In a plug-in busbar joint, a copper contact must float in its insulating block without falling out, and its sprung fingers must not close while no bar is between them. Depths are from the block's inner face. The contact's web, 24 mm long and 1.2 mm thick, lies against that face between two posts, 3.2 mm thick and 27.6 mm apart, which end 2 mm deep in pips 1.8 mm across. The web's sides bend down with an inside radius of 1.2 mm, and from them pairs of fingers run both ways, straight up to 91 mm over all and then flared, starting 3 mm deep and mostly 9 mm high; they close on bars 4.2 mm thick, and must stay at least 3.8 mm apart when empty, against springs of about 20 N a finger, which press 11.7 mm deep and 40.5 mm from the middle. The bars arrive 8.8 mm deep. The part lives warm, beside live copper at 400 V, and 120,000 are needed each year.

One bar does both jobs: 90 mm long, 4 mm wide and 2 mm thick, but 6 mm thick from 17 to 45 mm either side of its middle. It is moulded in flame-retardant PBT with 30% glass, which insulates and resists creeping under a steady squeeze in the warmth.

Width and depth are the point. Empty fingers close on 4 mm at the keeper, and the springs press 3.7 mm below its lower edge. That couple, 20 N x 3.7 mm = 74 N·mm, twists each finger by about 0.5° over the 28.5 mm from web to spring, which brings it in by another 0.03 mm there. The fingers end about 3.9 mm apart, 0.1 mm more than the need, and an incoming 4.2 mm bar has to spread them by 0.3 mm. A plain bar, 3.9 mm wide and 2 mm thick, would end 7.7 mm above the springs: each finger would twist by 1.1° and come in by 0.15 mm, which leaves 3.6 mm, 0.2 mm short. With a bar in place the fingers stand clear of the keeper by 0.1 mm a side, and the springs press on the bar alone.

It sits on the posts' shoulders, from 2 to 4 mm deep there. Between the fingers it reaches down to 8 mm, and the bars pass 0.8 mm below. These deeper parts start 17 mm from the middle, which leaves a hot punch room round the pips.

The keeper leaves 0.8 mm under the web, but the contact can't use it all: its inside bends would land on square upper edges after 0.08 mm. The two long upper edges are therefore chamfered by 0.5 mm, and the contact can float by nearly 0.6 mm.

Two 2 mm holes, 27.6 mm apart, drop over the pips, whose ends are then headed with a hot punch. That needs no screw near live parts. The corners are rounded to 0.5 mm.

The part in CadQuery (millimetres):

```python
"""Contact keeper. Heat-staked on two posts: keeps the floating contact in its pocket, and its fingers open while no bar is in them.

The block's inner face lies at z = 2.1 (GASKET_SET), and depth runs toward -z.
"""

import cadquery as cq

WALL = 2
PLAY = 0.2
GASKET_SET = 2.1
WEB = 24
KEEPER_L = 90
KEEPER_W = 4
KEEPER_H = 6  # between the fingers; WALL at the posts
KEEPER_GAP = 34  # between the two deeper parts
BEVEL = 0.5  # clears the contact's inside bends
POST_D = 3.2
PIP_HOLE = 2
POST_SPAN = WEB + POST_D + 2 * PLAY
RIDGE = GASKET_SET - WALL + KEEPER_W / 2 - BEVEL  # where the two bevels would meet

keeper = (
    cq.Workplane("XY")
    .workplane(offset=GASKET_SET - WALL)
    .rect(KEEPER_L, KEEPER_W)
    .extrude(-KEEPER_H)
    .edges("|Z")
    .fillet(0.5)
    .cut(
        cq.Workplane("XY")
        .workplane(offset=GASKET_SET - 2 * WALL)
        .rect(KEEPER_GAP, 2 * KEEPER_W)
        .extrude(-KEEPER_H)
    )
    .cut(
        cq.Workplane("XY")
        .workplane(offset=GASKET_SET - WALL)
        .pushPoints([(-POST_SPAN / 2, 0), (POST_SPAN / 2, 0)])
        .circle(PIP_HOLE / 2)
        .extrude(-WALL)
    )
    # A gable of 45 degrees bevels the two long upper edges
    .intersect(
        cq.Workplane("YZ")
        .polyline([(0, RIDGE), (2 * KEEPER_H, RIDGE - 2 * KEEPER_H), (-2 * KEEPER_H, RIDGE - 2 * KEEPER_H)])
        .close()
        .extrude(KEEPER_L, both=True)
    )
)

result = keeper
```
